Please close the top of an upright 1.5 kW motor. The part guides the rotor's upper bearing and carries a brake with an encoder on top.

Datum: the housing's end face. The housing is of aluminium 6061 and has a 125 mm bore and four M6 threads on a 138 mm circle. The bearing, a 6204 of 47 x 14 mm, lies from 2 mm below the datum to 12 mm above it. It is pressed on the shaft, and the lower bearing, 208 mm below, already fixes the rotor lengthwise. A wave washer of 47 mm outside diameter presses on its outer ring with 150 N in a 2 mm gap.

The brake stands at 18 mm height. It has a 39.94 mm pilot, 3 mm long, and three 6.6 mm holes on a 104 mm circle. It weighs 3.1 kg and holds 16 Nm. The encoder above has only 0.5 mm of radial air. A ring gear with a 150.6 mm bore must pass over everything later. The motor gets up to 80 °C. 400 a year.

Two things must share one axis here: the bearing and, through the brake, the encoder. I turn bearing seat and brake bore in one chucking, from a sawn slug of 6061, the housing's own alloy, so both grow alike when warm.

The bearing seat is 47.02 mm, a sliding fit. Between the two bearings, some 208 mm apart, aluminium grows about 0.15 mm more than the shaft at 80 °C. A tight outer ring would load the balls with that. The seat ends at 14 mm height, where a shoulder 3.5 mm wide carries the wave washer.

Above it, the 40 mm bore takes the brake's pilot with a lead-in of 0.5 mm. A spigot of 124.94 mm, 4 mm long, centres the shield in the housing. The outside is 150 mm, so the ring gear passes.

Four clearance holes take the M6 housing screws. Three M6 threads run through the full 22 mm for the brake, whose 16 Nm puts only about 100 N on each screw.

The model, in build123d:

```python
"""End shield."""

import functools
import math
from build123d import *

RUN = 0.06
FLOAT_SEAT = 47.02
BEARING_TOP = 12
WAVE_GAP = 2
MOTOR_D = 150
STATOR_D = 125
MOTOR_PCD = 138
BRAKE_PCD = 104
SHIELD_T = 18
BRAKE_PILOT = 40
PILOT_LEAD = 0.5
Z = Vector(0, 0, 1)
ADD = Mode.ADD
CUT = Mode.SUBTRACT
piece = functools.cache


def sin(degrees):
    return math.sin(math.radians(degrees))


def cos(degrees):
    return math.cos(math.radians(degrees))


def tan(degrees):
    return math.tan(math.radians(degrees))


def contour(points, closed=True):
    """Lines through (u, v) corners; a third number rounds that corner."""
    corners, runs = [Vector(p[0], p[1]) for p in points], []
    for k, (here, point) in enumerate(zip(corners, points)):
        if len(point) < 3 or not point[2]:
            runs.append([here])
            continue
        a, b = (corners[k - 1] - here).normalized(), (corners[(k + 1) % len(corners)] - here).normalized()
        half, r = a.get_angle(b) / 2, point[2]
        runs.append([here + a * r / tan(half), here + (a + b).normalized() * (r / sin(half) - r), here + b * r / tan(half)])
    edges = []
    for k, run in enumerate(runs):
        if len(run) == 3:
            edges.append(Edge.make_three_point_arc(*run))
        following = runs[(k + 1) % len(runs)][0]
        if (closed or k < len(runs) - 1) and (following - run[-1]).length > 1e-6:
            edges.append(Edge.make_line(run[-1], following))
    return Wire(edges)


def bore(d, mouths, way, depth):
    """Holes of diameter d from each mouth, along a direction."""
    add([Solid.make_cylinder(d / 2, depth, Plane(Vector(mouth), z_dir=way)) for mouth in mouths], mode=CUT)


def turn(*profile, mode=ADD):
    """Revolves (radius, height) corners about Z."""
    revolve(Plane.XZ * Face(contour(profile)), Axis.Z, mode=mode)


def at(centres, z):
    return [(x, y, z) for x, y in centres]


def ring(pcd, count, start=0, centre=(0, 0)):
    return [(centre[0] + pcd / 2 * cos(start + 360 * k / count), centre[1] + pcd / 2 * sin(start + 360 * k / count)) for k in range(count)]


CLEAR = {3: 3.4, 4: 4.5, 5: 5.5, 6: 6.6, 8: 9, 10: 11, 12: 13.5}


@piece
def make_end_shield():
    spigot, seat, pilot, floor = (STATOR_D - RUN) / 2, FLOAT_SEAT / 2, BRAKE_PILOT / 2, BEARING_TOP + WAVE_GAP
    with BuildPart() as part:  # the upper bearing slides in its seat, so that the lower one alone places the rotor
        turn((24, -4), (spigot - 0.5, -4), (spigot, -3.5), (spigot, 0), (MOTOR_D / 2, 0), (MOTOR_D / 2, SHIELD_T - 1), (MOTOR_D / 2 - 1, SHIELD_T),
             (pilot + PILOT_LEAD, SHIELD_T), (pilot, SHIELD_T - PILOT_LEAD), (pilot, floor), (seat, floor), (seat, -3.5))
        bore(CLEAR[6], at(ring(MOTOR_PCD, 4, 45), 0), Z, SHIELD_T)
        bore(6, at(ring(BRAKE_PCD, 3, 60), -4), Z, SHIELD_T + 4)
    return part.part


result = make_end_shield()
```
